First reduction in a toy robot's gearbox: take a motor's worm down by 24 and pass the turn to the next gear.

Worm: acetal, one right-hand start, module 0.5, pitch diameter 5. Its axis is level, 8.75 above the underside of the box's floor and 8.5 from this gear's axis. Next gear: acetal, module 1, 20 teeth shifted -0.3, between 2.6 and 4.8 above the same underside, 15 away.

The gear turns on a fixed 2 mm steel pin between bosses that end at 2.4 and 9.7. Part of the box's ceiling over it is at 9.8.

The motor runs at 6,000 rpm. A slipping clutch further on limits the torque here to about 12 mN m, friction included. Everything is greased. Yearly need: 50,000.

The worm turns fast and slides all the time, so the material comes first: PA6, in grease, against the acetal worm.

With one start, 24 teeth at module 0.5 give the reduction, and their 12 mm pitch diameter fits the 8.5 to the worm. Below sits a 10-tooth pinion of module 1, shifted +0.3, for the 20 teeth at 15.

The worm's lead angle is only 5.7°, so I keep the teeth straight and thin them by 0.08. The contact is smaller than on a true worm wheel, but the mould opens straight, with no unscrewing. At 12 mN m a tooth carries 12 / 6 = 2 N.

The wheel runs from 6.4 to 9.5 above the underside of the floor, which takes in the worm's axis and stays 0.3 under the ceiling. The pinion fills the height down to 2.6. A ring 2.4 deep is cored out of the top, which leaves walls of 1.1 and 1.8 in the wheel. The pinion stays solid, 2.95 from bore to root, and sets the cooling time. The bore is 2.2.

The model, in build123d:

```python
"""Worm wheel."""

import functools
import math
from build123d import *

ON_END = (Align.CENTER, Align.CENTER, Align.MIN)
FINE, COARSE = 0.5, 1        # modules of the worm stage and the spur stages
WORM_WHEEL = 24
PINION = 10
SHIFT = 0.3                  # of the pinion; the next gear has as much minus
LOW_GEAR_Z = 2.6
WORM_WHEEL_Z = 6.4
FIRST_TOP = 9.5
PIN_D = 2


def polar(radius, degrees):
    return radius * math.cos(math.radians(degrees)), radius * math.sin(math.radians(degrees))


def spur_outline(module, teeth, shift, thinning, addendum=0.95):
    """Involute teeth of 20 degrees, one of them on +x."""
    pressure = math.radians(20)
    pitch = module * teeth / 2
    base, root, tip = pitch * math.cos(pressure), pitch + module * (shift - 1.25), pitch + module * (shift + addendum)

    def half_angle(radius):
        roll = math.acos(min(base / radius, 1))
        half = (module * (math.pi / 2 + 2 * shift * math.tan(pressure)) - thinning) / (2 * pitch)
        return math.degrees(half + math.tan(pressure) - pressure - math.tan(roll) + roll)

    start = max(base, root)
    radii = [start + (tip - start) * k / 4 for k in range(5)]
    with BuildSketch(mode=Mode.PRIVATE) as outline:
        with BuildLine():
            for k in range(teeth):
                middle = 360 * k / teeth
                for side in (-1, 1):
                    Spline(*[polar(r, middle + side * half_angle(r)) for r in radii])
                    if root < base:
                        Line(polar(root, middle + side * half_angle(base)), polar(base, middle + side * half_angle(base)))
                ThreePointArc(polar(tip, middle - half_angle(tip)), polar(tip, middle), polar(tip, middle + half_angle(tip)))
                ThreePointArc(polar(root, middle + half_angle(start)), polar(root, middle + 180 / teeth), polar(root, middle + 360 / teeth - half_angle(start)))
        make_face()
    return outline.sketch


@functools.cache
def make_worm_wheel():
    """Straight teeth with play for the worm's lead, over the pinion.

    z = 0 is the pinion's underside, 2.6 above the underside of the box's floor.
    """
    with BuildPart() as part:
        extrude(spur_outline(COARSE, PINION, SHIFT, 0.08, 0.85), WORM_WHEEL_Z - LOW_GEAR_Z, dir=(0, 0, 1))
        extrude(Pos(0, 0, WORM_WHEEL_Z - LOW_GEAR_Z) * spur_outline(FINE, WORM_WHEEL, 0, 0.08), FIRST_TOP - WORM_WHEEL_Z, dir=(0, 0, 1))
        Cylinder(PIN_D / 2 + 0.1, FIRST_TOP, align=ON_END, mode=Mode.SUBTRACT)
        with BuildSketch(Plane.XY.offset(FIRST_TOP - LOW_GEAR_Z)):  # core-out
            Circle(3.6)
            Circle(2.2, mode=Mode.SUBTRACT)
        extrude(amount=-2.4, mode=Mode.SUBTRACT)
    return part.part


result = make_worm_wheel()
```
